Two glass-filled nylon shells of an electrical housing have to be joined for good at four places; please design the fastener. Take the seat in the deeper shell as datum. The seat in the other shell is 16 mm away, and a 2.7 mm hole runs through both. Each seat is the floor of a 5 mm counterbore, 8.25 mm deep at the datum end and 2.25 mm at the other. Nothing may stand out of either counterbore, because the next unit lies flat against the face. The worst case is a 100 N pull on the housing, taken by one fastener alone along its axis. The plastic must not crack when the joint is closed. It sits indoors in air of 40 °C, beside warm parts. We need 400,000 a year.

A permanent joint in this number calls for a rivet, headed cold from C260 brass, which is ductile enough to flare and does not rust.

The shank is 2.5 mm, an easy fit in the 2.7 hole, and 16 mm long between the seats. The head is 4.4 mm across and 0.8 thick, so it drops into the counterbore and bears on 9.5 mm² of plastic: 100 N gives about 11 MPa.

The tail is hollow, with a 1.7 mm bore that reaches 1.7 mm inside the grip. Its 0.4 mm wall rolls out with little force, which spares the nylon. Set, it forms a flange 3.8 across and 0.4 thick, well below the face. The flange bears on 5.6 mm², 18 MPa. The bored tail carries 100 / 2.64 mm² = 38 MPa, low for this brass. The weakest section is the flange's root, which the pull bends. The nylon pushes about 0.39 mm outside the shank, so the moment is 100 × 0.39 = 39 N·mm. The root is π × 2.5 = 7.85 mm round and 0.4 thick, a modulus of 7.85 × 0.4² / 6 = 0.21 mm³, and sees about 190 MPa. Flaring hardens this brass to a yield above 300 MPa, so the flange holds.

CAD program (OpenSCAD, mm):

```openscad
// Rivet.

$fn = 96;

RIVET_D = 2.5;
RIVET_HEAD = 4.4;
RIVET_HEAD_H = 0.8;
RIVET_X = [-11, 5];
RIVET_BORE = 1.7;
FLANGE_D = 3.8;
FLANGE_H = 0.4;

grip = RIVET_X[1] - RIVET_X[0];

module rivet() {
    difference() {
        union() {
            cylinder(d = RIVET_HEAD, h = RIVET_HEAD_H);
            // the shank runs into the head and the flange
            translate([0, 0, -grip - FLANGE_H / 2])
                cylinder(d = RIVET_D, h = grip + FLANGE_H / 2 + RIVET_HEAD_H / 2);
            translate([0, 0, -grip - FLANGE_H])
                cylinder(d = FLANGE_D, h = FLANGE_H);
        }
        translate([0, 0, -grip])
            cylinder(d = RIVET_BORE, h = 2 * RIVET_BORE, center = true);
    }
}

rivet();
```
